- Lies under the heads of four M3 screws that clamp a gear to a motor's plate, in the arm of a small robot. It also holds a bearing on the gear.
- The gear's end is 25 mm across, with a 10 mm bore.
- The bearing's inner ring, 27.4 mm outside, ends flush with the gear. Its shields and outer ring turn against this part; they reach the same plane from 29.9 mm outward.
- Screws: on an 18 mm circle, heads 5.5 mm across, tightened to about 1 kN each.
- A plastic cap, 3 mm thick, surrounds the heads, which stand in 6 mm holes right through it. Its 10.1 mm pilot passes through the middle into the gear.
- Room: a pocket 34.6 mm across and 4.5 mm deep, which also holds the 3 mm high heads.
- 20 are needed a year.

The heads need metal under them: 1 kN on the ring below a 5.5 mm head, round a 3.2 mm hole, is 64 MPa, and plastic would creep and let the joint go loose. 7075 sheet takes it, and a laser cuts the flat shape with all its holes at once.

The outside is 27.4 mm, the same as the inner ring. So it overlaps the gear by more than 1 mm all round and holds the ring, yet stays clear of everything that turns.

The thickness is 1.5 mm, which with the 3 mm heads fills the pocket's depth exactly.

The middle hole is 10.4 mm, so the cap's pilot passes freely and is centred by the gear alone.

CAD program (build123d, mm):

```python
"""Planet washer."""

import math
from functools import cache
from build123d import *

PLAY = 0.2
M3_CLOSE = 3.2
ARM_BEARING = (25, 32, 4, 27.4)  # 6705
WASHER_T = 1.5
PLANET_BORE = 10
PLANET_PCD = 18
UP = (Align.CENTER, Align.CENTER, Align.MIN)
TURNS = {"x": (0, 90, 0), "y": (-90, 0, 0), "z": (0, 0, 0)}


def polar(r, angle):
    return r * math.cos(math.radians(angle)), r * math.sin(math.radians(angle))


def circle_of(pcd, count, start=0):
    return [polar(pcd / 2, start + 360 * k / count) for k in range(count)]


def on_axes(along, at, *spots, back=False):
    """Places at the station `at` on parallel axes through the spots; their z points along the axes, or back."""
    k = "xyz".index(along)
    return [Location((*s[:k], at, *s[k:]), TURNS[along]) * Rot(180 * back, 0, 0) for s in spots or [(0, 0)]]


def boss(d, start, end, *spots, along="z", mode=Mode.ADD):
    with Locations(*on_axes(along, (start + end) / 2, *spots)):
        Cylinder(d / 2, abs(end - start), mode=mode)


def bore(d, mouth, floor, *spots, along="z", lead=0):
    """Round holes from mouth to floor, with a lead-in chamfer."""
    boss(d, mouth, floor, *spots, along=along, mode=Mode.SUBTRACT)
    if lead:
        with Locations(*on_axes(along, mouth, *spots, back=floor < mouth)):
            Cone(d / 2 + lead, d / 2, lead, align=UP, mode=Mode.SUBTRACT)


PLANET_SCREWS = circle_of(PLANET_PCD, 4, 45)


@cache
def make_planet_washer():
    """The carrier's four screws bear on it, so they clamp metal only"""
    with BuildPart() as washer:
        boss(ARM_BEARING[3], 0, WASHER_T)
        bore(PLANET_BORE + 2 * PLAY, 0, WASHER_T)
        bore(M3_CLOSE, 0, WASHER_T, *PLANET_SCREWS)
    return washer.part


result = make_planet_washer()
```
